One side of a fork in a robot's elbow or neck must hold the outer ring of a 6803 bearing, 26 mm across and 5 mm wide, which has to float along its axis. From that axis, the fork's root block begins 37.5 mm up and is 44 mm wide. Its side has M4 threads at (±17.5, 41.3) mm and pressed 3 mm dowels, standing out 5 mm, at (±10, 41.3) mm, whose spacing scatters by up to 0.13 mm. One 4 mm lead in the arms, or two of 3 mm in the neck, must pass near the centre line at about 41 mm. A plastic cover needs M3 threads at (±27, 23) mm and leaves 38 mm of room below the axis and to each side, and 46.5 mm above it. At peak torque the bearing pushes sideways with 270 N. The yearly need is 180.

A flat plate is enough: 6 mm 6061-T6, laser cut, then bored and drilled on the mill, because the laser can't hold a bearing fit. It is anodised black.

The bore goes straight through at 26 H7, measured after anodising, which leaves the outer ring 0 to 0.03 mm of play. With no lip or clip the bearing can float, and it has 0.5 mm on each side within the plate. The bore's inner edge is chamfered, as the plate slides over the bearing during assembly.

One dowel enters a round hole and sets the position. The other enters a slot 1 mm longer than wide, which stops rotation and absorbs the dowels' scatter. The side load acts 41.3 mm away, so the round hole sees about 620 N, or 620 / (3 × 5) = 41 MPa, even without help from the screws.

The plate is 64 mm wide round the bearing and narrows to 46 mm at the root. A 12 mm notch in the root's edge passes the leads.

The model, in CadQuery:

```python
"""Elbow idler cheek. It lies flat with its inner face on top; the bearing's axis is z, and up toward the root is +y."""

import cadquery as cq

CLEAR = {3: 3.4, 4: 4.5, 5: 5.5, 6: 6.6, 8: 9, 10: 10.5}
LEAD_IN = 0.4
DOWEL_SLOT = 1
B6803 = (17, 19.9, 26, 5)
CHEEK_T = 6
ROOT_W = 44
ROOT_GROOVE = (12, 54)
ELBOW_CHEEK = (46, 32)
ELBOW_CHEEK_SCREWS = (17.5, 41.3)
ELBOW_WINDOW = 36
CHEEK_DOWEL, ELBOW_DOWELS = (3, 10), 10
ELBOW_SCREWS = [(-27, 23), (27, 23)]


def hole_and_slot(part, spots, d, depth):
    """For a pair of dowels: a reamed hole sets the piece, and a slot in line with it stops its turning and takes up the scatter of their distance."""
    hole, slot = spots
    return (
        part.pushPoints([hole])
        .hole(d, depth)
        .pushPoints([slot])
        .slot2D(DOWEL_SLOT + d, d)
        .cutBlind(-depth)
    )


def cheek_outline():
    (reach, radius), half = ELBOW_CHEEK, ROOT_W / 2 + 1
    return (
        cq.Workplane("XY")
        .moveTo(-radius, 0)
        .threePointArc((0, -radius), (radius, 0))
        .lineTo(radius, reach - 19)
        .lineTo(half, reach)
        .lineTo(-half, reach)
        .lineTo(-radius, reach - 19)
        .close()
    )


def root_screws():
    """Where a cheek is screwed to its root."""
    x, y = ELBOW_CHEEK_SCREWS
    return [(-x, y), (x, y)]


def cheek_dowels():
    """Hole first, then slot; the holes of a fork's two cheeks lie in line."""
    return [(k * ELBOW_DOWELS, ELBOW_CHEEK_SCREWS[1]) for k in (1, -1)]


bore = B6803[2]

part = cheek_outline().extrude(CHEEK_T)
part = part.edges("|Z").edges(">>Y[-2]").fillet(10)
part = part.edges("|Z").edges(">Y").fillet(2)

window = (  # the leads' way
    cq.Workplane("XY")
    .center(0, ELBOW_WINDOW + 10)
    .rect(ROOT_GROOVE[0], 20)
    .extrude(CHEEK_T)
    .edges("|Z")
    .fillet(2)
)
part = part.cut(window)

part = part.faces(">Z").workplane(origin=(0, 0, CHEEK_T)).hole(bore)
part = part.edges(cq.selectors.NearestToPointSelector((0, 0, CHEEK_T))).chamfer(LEAD_IN)

part = (
    part.faces(">Z")
    .workplane(origin=(0, 0, CHEEK_T))
    .pushPoints(root_screws())
    .hole(CLEAR[4])
)
part = hole_and_slot(part, cheek_dowels(), CHEEK_DOWEL[0], CHEEK_T)
result = part.pushPoints(ELBOW_SCREWS).hole(3)
```
